- Top member of a tilting camera cradle, which also hides a thin two-wire lead.
- Datum: its underside; x right, seen from the front, from a line 0.5 left of the roll axis; y back from the tilt axis (mm).
- It rests on two uprights, each 5 thick and 28 wide, with outer faces at x -92 and 59. M2 x 16 screws come down through a 1.2 mm lid and the beam into threads at x -89.5 and 56.5, y ±10.5, and need about 6 mm of thread.
- A camera clamp hangs below on two 2.2 mm screws, put in from above at x -62, y ±5. It must be able to move 14 mm to the left.
- The clamp's rubber pad pushes up with about 30 N at x -54.
- The lead comes up at (-39, -10.5) and leaves backwards at x -80.
- Outdoors; weight matters. 200 a year.

A lead to hide and a lid on top suggest a trough, which is also stiff for its weight. The beam is 151 x 28 x 9 mm, pocketed from 6061 to a 1.2 mm floor and 1.5 mm long walls. The ends stay solid for 5 mm over the uprights, so the screws clamp on full metal. The 9 mm height leaves 5.8 mm of each screw for the thread below.

The pad's 30 N, 35 mm from one support, bends the beam with about 800 N mm. The trough's section modulus is about 61 mm³, so the stress is near 13 MPa.

Two 2.4 mm slots in the floor give the clamp its 14 mm. The lead enters by a 3.2 mm hole and leaves through a notch, 5 mm wide and 5 mm deep, in the back wall's upper edge, where it can be laid in before the lid goes on.

The part in build123d (millimetres):

```python
"""Cradle beam."""

from math import radians, tan
from build123d import *

Z = Vector(0, 0, 1)
SIDES = (1, -1)
CLEAR = {2: 2.2, 2.5: 2.7, 3: 3.2, 4: 4.3}
CRADLE_LEFT = -92
CRADLE_RIGHT = 59
SIDE_T = 5
CRADLE_W = 28
BEAM_H = 9
BEAM_SCREW_Y = 10.5
SIDE_XS = (CRADLE_LEFT + SIDE_T / 2, CRADLE_RIGHT - SIDE_T / 2)
TRIGGER_X, TRIGGER_SCREWS = -50, 10
EMITTER_AT = (-39, -9, 17)
BEAM_FLOOR, BEAM_OUTLET_X = 1.2, -80


def outline(points):
    """A face through (u, v) corners; a third number rounds that corner."""
    corners, ends = [Vector(p[:2]) for p in points], []
    with BuildSketch() as sketch:
        with BuildLine():
            for k, (corner, point) in enumerate(zip(corners, points)):
                back, on = (corners[k - 1] - corner).normalized(), (corners[(k + 1) % len(corners)] - corner).normalized()
                cut = point[2] / tan(radians(back.get_angle(on)) / 2) if len(point) > 2 else 0
                ends.append((corner + back * cut, corner + on * cut))
                if cut:
                    TangentArc(*ends[-1], tangent=-back)
            for (_, start), (end, _) in zip(ends, ends[1:] + ends[:1]):
                Line(start, end)
        make_face()
    return sketch.sketch


def rod(at, along, d, length, mode=Mode.ADD):
    with Locations(Plane(at, z_dir=along)):
        Cylinder(d / 2, length, align=(Align.CENTER, Align.CENTER, Align.MIN), mode=mode)


def block(xs, ys, zs, mode=Mode.ADD):
    with Locations((min(xs), min(ys), min(zs))):
        Box(*(abs(b - a) for a, b in (xs, ys, zs)), align=Align.MIN, mode=mode)


def hole(at, along, d, depth):
    rod(at, along, d, depth, Mode.SUBTRACT)


BEAM_SCREWS = [(x, s * BEAM_SCREW_Y) for x in SIDE_XS for s in SIDES]
TRIGGER_HOLES = [(TRIGGER_X - 12, s * TRIGGER_SCREWS / 2) for s in SIDES]


def beam_plan():
    return outline([(x, y, 2) for x, y in ((CRADLE_LEFT, -CRADLE_W / 2), (CRADLE_RIGHT, -CRADLE_W / 2), (CRADLE_RIGHT, CRADLE_W / 2), (CRADLE_LEFT, CRADLE_W / 2))])


with BuildPart() as beam:
    extrude(beam_plan(), BEAM_H)
    with BuildSketch(Plane.XY.offset(BEAM_FLOOR)):
        with Locations(((CRADLE_LEFT + CRADLE_RIGHT) / 2, 0)):
            RectangleRounded(CRADLE_RIGHT - CRADLE_LEFT - 2 * SIDE_T, CRADLE_W - 3, 4)
    extrude(amount=BEAM_H, mode=Mode.SUBTRACT)
    for x, y in BEAM_SCREWS:
        hole((x, y, 0), Z, CLEAR[2], BEAM_H)
    hole((EMITTER_AT[0], EMITTER_AT[1] - 1.5, 0), Z, CLEAR[3], BEAM_FLOOR)
    block((BEAM_OUTLET_X - 2.5, BEAM_OUTLET_X + 2.5), (0, CRADLE_W), (BEAM_H - 5, BEAM_H), Mode.SUBTRACT)
    with BuildSketch():
        with Locations(*[(x - 7, y) for x, y in TRIGGER_HOLES]):
            SlotCenterToCenter(14, 2.4)
    extrude(amount=BEAM_FLOOR, mode=Mode.SUBTRACT)

result = beam.part
```
